Liquid spilled on a shaker's moving tray falls from the tray's corners onto a fixed steel deck. A low wall must keep it away from four openings in that deck. Two of these parts, the second turned by 180°, make the closed wall.

Measured from the deck's centre and top face:

- The openings have collars 18 mm across and 9 mm high at (±80, ±75).
- The deck, 1.5 mm thick, has slots of 8.3 × 2.3 mm at (±60, ±106.5), lengthwise in x, and at (±99, ±60), lengthwise in y. Nothing may stand out below it.
- The tray's underside passes 14 mm above the deck, on a level circle of 1.25 mm radius.
- A little liquid also drips inside the wall and must drain to the left and right.
- It is wiped with water and 70% ethanol.
- 6,000 parts a year.

Each part covers the front and one side, so a single bend is enough and the same part closes the frame when turned round. It is cut by laser from 2 mm DC01 steel and bent with a 1 mm inside radius. The side stops 2 mm short of the frame's far corner, where it butts against the inner face of the other part.

The wall is 11 mm high, which leaves 3 mm under the moving tray. Its outer size of 200 × 215 mm puts the steel in line with the deck's slots and outside all four collars.

Four tabs, 8 mm long and 1.2 mm deep, drop into the slots and set the position for tack welding. They end 0.3 mm short of the deck's underside. Wall and deck are painted together after welding, since bare DC01 would rust; the paint must withstand 70% ethanol. A drain 20 mm long and 2 mm high in the middle of the side lets inner drips out at deck level. Spilled liquid that spreads along the deck can also get in there; the 9 mm collars then keep it out of the openings.

The model, in CadQuery:

```python
"""Kerb. Half of the splash kerb: the front and one side."""

import cadquery as cq


def pair(x, y):
    return [(-x, y), (x, y)]


KERB, KERB_H, KERB_T, KERB_R = (200, 215), 11, 2, 1
KERB_DRAIN = (20, 2)  # in the middle of each side: what drips through the tray runs out over the deck
KERB_TAB = (8, 1.2)
KERB_TAB_AT = 60

x, y = KERB[0] / 2, KERB[1] / 2
kerb = (
    cq.Workplane("XY")
    .moveTo(-x, -y)
    .lineTo(x - KERB_T - KERB_R, -y)
    .tangentArcPoint((x, KERB_T + KERB_R - y), relative=False)
    .lineTo(x, y - KERB_T)
    .lineTo(x - KERB_T, y - KERB_T)
    .lineTo(x - KERB_T, KERB_T + KERB_R - y)
    .tangentArcPoint((x - KERB_T - KERB_R, KERB_T - y), relative=False)
    .lineTo(-x, KERB_T - y)
    .close()
    .extrude(KERB_H)
)

front_tabs = (
    cq.Workplane("XY")
    .pushPoints(pair(KERB_TAB_AT, KERB_T / 2 - y))
    .rect(KERB_TAB[0], KERB_T)
    .extrude(-KERB_TAB[1])
)
side_tabs = (
    cq.Workplane("XY")
    .pushPoints([(x - KERB_T / 2, s * KERB_TAB_AT) for s in (-1, 1)])
    .rect(KERB_T, KERB_TAB[0])
    .extrude(-KERB_TAB[1])
)
drain = (
    cq.Workplane("XY")
    .box(KERB_T, KERB_DRAIN[0], 2 * KERB_DRAIN[1])
    .edges("|X")
    .fillet(1)
    .translate((x - KERB_T / 2, 0, 0))
)

result = kerb.union(front_tabs).union(side_tabs).cut(drain)
```
